Two fans pull air laden with xylene and ethanol vapour out of a stainer's chamber through a carbon cartridge, at up to 110 Pa. The cartridge sits in a 475 x 89 mm opening with 2 mm corners, in a flat steel wall. Its flange, 510 x 101 mm and centred on the opening, is held 2 mm off the wall by two 10 mm round bosses on the long centre line, 249 mm either side of the middle. Design the seal between flange and wall. It must survive many cartridge changes. We need 200 a year.

The gap is fixed at 2 mm by the bosses, so the seal only has to be thicker than that and soft. I use 3 mm closed-cell foam, squeezed by a third, which takes up small waves in the wall and flange. Air cannot pass through closed cells. The foam is a soft grade of FKM (fluororubber), which stands xylene and ethanol; the common EPDM and neoprene foams swell in xylene, and could then let vapour past the carbon.

The inside follows the opening, 475 x 89 mm. The outside is 487 x 101 mm, a band 6 mm wide all round. On the long sides that ends level with the flange; at the ends it stops 0.5 mm short of the bosses, so it is never pinched under them. It is cut flat in one piece, with no joints to leak, and bonded to the wall so that it stays behind when the cartridge is changed. The adhesive is fluororubber too, as xylene softens the common neoprene contact glue.

CAD program (FreeCAD, mm):

```python
"""Filter gasket."""

import FreeCAD as App
import Part
from FreeCAD import Vector

FILTER_W = 475
FILTER_H = 89
GASKET_T = 3  # soft closed-cell FKM foam, which stands xylene


def rounded_plate(w, h, r):
    plate = Part.makeBox(w, GASKET_T, h, Vector(-w / 2, -GASKET_T, -h / 2))
    corners = [e for e in plate.Edges if e.BoundBox.YLength > GASKET_T / 2]
    return plate.makeFillet(r, corners)


outer = rounded_plate(FILTER_W + 12, FILTER_H + 12, 4)
inner = rounded_plate(FILTER_W, FILTER_H, 2)

result = outer.cut(inner)
Part.show(result)
```
